The card carries a relay armature's push of 1.1 N to a live contact blade and must keep 8 mm of insulation between the arm and all the contacts. Its line of thrust is the datum, with distances from the open arm's outer face: the arm, 4.8 mm wide, ends 1.3 mm below the line and swings out 0.59 mm; a barrier with a 2.3 x 1.7 mm window begins at 2.0 mm; the NC contact's plate, live too, begins at 4.8 mm and has a 6.0 x 4.4 mm window round the line; the blade, with a 1.0 mm hole on the line, begins at 8.15 mm, and the first 0.24 mm of travel must be free. The pocket on the arm's side is 8.0 mm wide, with a rail 3.9 mm below the line, and a spring hook 2.6 mm wide stands out 0.2 mm from the arm 5.4 mm above it. For 10 million strokes at -40 to +70 °C; 2,000,000 a year.

Insulation, low mass and an exact length point to a small precision moulding in PBT with 30% glass.

A 1.9 x 1.1 mm stem passes the window with 0.2 mm at the sides and 0.3 mm above and below, so it doesn't rub. It ends 7.6 mm from the shield's back, which leaves the 0.24 mm free. A 0.8 mm nose goes on into the blade's hole and keeps the card level.

The window would be a short cut for a spark. A shield 7.7 mm wide, 9.5 mm high and 0.8 mm thick therefore covers it, and a shroud 1 mm deep stands round the arm's end with 0.65 mm at each side. A recess makes room for the spring's hook but keeps a 0.3 mm web in front of it.

The arm pushes on a rounded bead 0.3 mm proud, so the contact line stays put as the arm tilts.

CAD program (CadQuery, mm):

```python
"""Card. The thrust runs along +Z, and +Y is up.

The origin is on the line of thrust at the shield's back, 0.3 mm from the open arm.
The constants give places in the relay, where X runs along the thrust and Z is up.
"""

from math import cos, radians, sin, tan
import cadquery as cq

PIN_T = 0.5
COM_X = 8.7
DRAFT = 0.5
WALL = 0.8
LEAD_IN = 0.15
SEAT_Z = 10.8
IRON = 1.2
BEND_R = 1
HINGE_X = -1.8
HINGE_Z = 21.5
STROKE = 5
ARM_W = 4.8
ARM_END = 13.4
TUCK = 2
SHIELD_W, SHIELD_TOP = 7.7, 20.4
CARD_Z = 14.7
CARD_PLAY = 0.1
STEM_W = 1.9
STEM_T = 1.1
NOSE_D, NOSE_L, TOE_L, TOE_PLAY = 0.8, 1.2, 1, 0.15
FREE_TRAVEL = 0.24  # the armature gains pull over this much of the card's way before it meets the blade
SHIELD_DIP, BEAD_H, BEAD_R = (3.6, 1), 0.3, 0.45  # room for the spring's hook; the bead that the armature pushes
DIP_DEPTH, SHROUD_TOP = 0.5, 17.5  # a web stays in front of the hook, and a shroud stands round the armature's end
CORNER_R = 0.3
BLADE_T = 0.12
BLADE_LEAN = 1
KINK_Z = 10.6


def arm_x(z):
    """The outer face of the armature's hanging arm, at rest."""
    return KNEE_X + BEND_R + IRON - (KNEE_Z - z) * tan(radians(TUCK))


KNEE_X, KNEE_Z = HINGE_X - BEND_R * sin(radians(STROKE)), HINGE_Z - BEND_R * cos(radians(STROKE))  # the centre of the armature's bend, from which the arm hangs
CARD_X = arm_x(CARD_Z) + BEAD_H
SHIELD_Z, TOE_Z = SEAT_Z + CARD_PLAY, ARM_END - TOE_PLAY
BLADE_X, LEAN = COM_X - PIN_T / 2, tan(radians(BLADE_LEAN))
CARD_L = BLADE_X - BLADE_T - (CARD_Z - KINK_Z) * LEAN - FREE_TRAVEL - CARD_X

# the shield keeps the path from iron to contacts over 8 mm
shield = (
    cq.Workplane("XY", origin=(0, SHIELD_Z - CARD_Z, 0))
    .box(SHIELD_W, SHIELD_TOP - SHIELD_Z, WALL, centered=(True, False, False))
    .edges("|Z")
    .fillet(CORNER_R)
)
dip = (
    cq.Workplane("XY", origin=(0, SHIELD_TOP - CARD_Z, 0))
    .rect(SHIELD_DIP[0], 2 * SHIELD_DIP[1])
    .extrude(DIP_DEPTH)
    .edges("|Z")
    .fillet(CORNER_R)
)

stem = (
    cq.Workplane("XY", origin=(0, 0, WALL))
    .rect(STEM_W, STEM_T)
    .extrude(CARD_L - WALL, taper=DRAFT)
    .faces(">Z")
    .edges("|X")
    .fillet(CORNER_R)
)

bead = (
    cq.Workplane("YZ")
    .center(0, BEAD_R - BEAD_H)
    .circle(BEAD_R)
    .extrude(ARM_W / 2, both=True)
)

# the shroud; its floor is the toe, which reaches under the armature's end
side = SHIELD_W / 2
inner = side - WALL
floor, top = TOE_Z - CARD_Z, SHROUD_TOP - CARD_Z
shroud = (
    cq.Workplane("XY")
    .moveTo(side, floor - WALL)
    .lineTo(side, top)
    .lineTo(inner, top)
    .lineTo(inner, floor + CORNER_R)
    .tangentArcPoint((-CORNER_R, -CORNER_R))
    .lineTo(-inner + CORNER_R, floor)
    .tangentArcPoint((-CORNER_R, CORNER_R))
    .lineTo(-inner, top)
    .lineTo(-side, top)
    .lineTo(-side, floor - WALL)
    .close()
    .extrude(-TOE_L, taper=DRAFT)
)

nose = (
    cq.Workplane("XY", origin=(0, 0, CARD_L - CORNER_R))
    .circle(NOSE_D / 2)
    .extrude(CORNER_R + NOSE_L)
    .faces(">Z")
    .edges()
    .chamfer(LEAD_IN)
)

result = shield.cut(dip).union(stem).union(bead).union(shroud).union(nose)
```
